Under a robot's wrist a round spool carries the suction tooling, whose backbone is a 70 mm tube. One piece joins spool and tube clamps.

Datum: the spool's axis; x along the tube.
- Spool above: 160 mm across; six M10 screws on a 124 mm circle, at 50°, 90° and 130° to x on both sides; two 12 mm dowels at x ±62 mm, which go on down into the tube.
- Two clamps below, 76 mm long and 210 mm wide, centred at x ±130 mm. Each is drawn up by four M8 screws from below, at ±28 mm along and ±44 mm across from its centre.
- The tube's axis is 48 mm below the clamps' top faces.
- The tooling must come off whole, without opening a clamp.
- Weight up to 4.4 kN, double in motion; turning torque up to 3.9 kN·m.
- Every kilogram counts as payload. 300 a year.

Everything meets in two parallel faces, so this is a flat plate. Since it counts as payload, it is 6061-T6 aluminium, laser cut and drilled in a jig.

It measures 368 × 210 × 16 mm, which covers both clamps and leaves 16 mm beyond them. With the full load centred under the spool, each clamp pulls down with 4.4 kN in motion. The plate hangs on the spool's screws, so the lever runs from the clamp's centre to the nearest of them, at x 40 mm: 90 mm, which makes 396 N·m. Across the middle, the 70 mm hole and two screw holes leave 118 mm of width. On 118 × 16²/6 = 5,035 mm³ that is at most 79 MPa, a third of the 240 MPa at which 6061-T6 yields.

The M8 holes are tapped, so the clamp screws need no nuts on top. The spool's screws pass through 11 mm holes, with their heads under the plate. They stand between the clamps and just beside the tube, so a fitter reaches all six and the tooling drops off in one piece.

The dowels carry the torque: 3.9 kN·m over 124 mm is 31 kN each. Their reamed holes go right through, so the same dowels also locate the tube. There is a 70 mm hole in the middle.

The part in CadQuery (millimetres):

```python
"""Adapter plate."""

import math
import cadquery as cq

BRUSHED_EDGE = 0.3
CLEARANCE = {3: 3.4, 4: 4.5, 5: 5.5, 6: 6.6, 8: 9, 10: 11, 12: 13.5, 16: 17.5, 20: 22, 24: 26}
ADAPTER_T = 16
SADDLE_X = 130
CLAMP_L = 76
CLAMP_W = 210


def polar(r, angle):
    return r * math.cos(math.radians(angle)), r * math.sin(math.radians(angle))


def circle(d, count, start=0):
    return [polar(d / 2, start + 360 * k / count) for k in range(count)]


def grid(w, h):
    return [(x, y) for x in (-w / 2, w / 2) for y in (-h / 2, h / 2)]


SPOOL_CIRCLE = 124
DOWEL_D = 12
SPOOL_POINTS = [polar(SPOOL_CIRCLE / 2, side * a) for side in (1, -1) for a in (50, 90, 130)]
SPOOL_DOWELS = circle(SPOOL_CIRCLE, 2)
BOOM_POINTS = grid(56, 88)
SADDLE_POINTS = [(way * SADDLE_X + x, y) for way in (1, -1) for x, y in BOOM_POINTS]

half = SADDLE_X + CLAMP_L / 2 + 16

result = (
    cq.Workplane("XY")
    .box(2 * half, CLAMP_W, ADAPTER_T, centered=(True, True, False))
    .edges("|Z").fillet(15)
    .faces("<Z or >Z").edges().chamfer(BRUSHED_EDGE)
    .faces(">Z").workplane(origin=(0, 0, ADAPTER_T))
    .hole(70)
    # spool screws
    .pushPoints(SPOOL_POINTS).hole(CLEARANCE[10])
    # saddle screws
    .pushPoints(SADDLE_POINTS).hole(8)
    # dowels
    .pushPoints(SPOOL_DOWELS).hole(DOWEL_D)
)
```
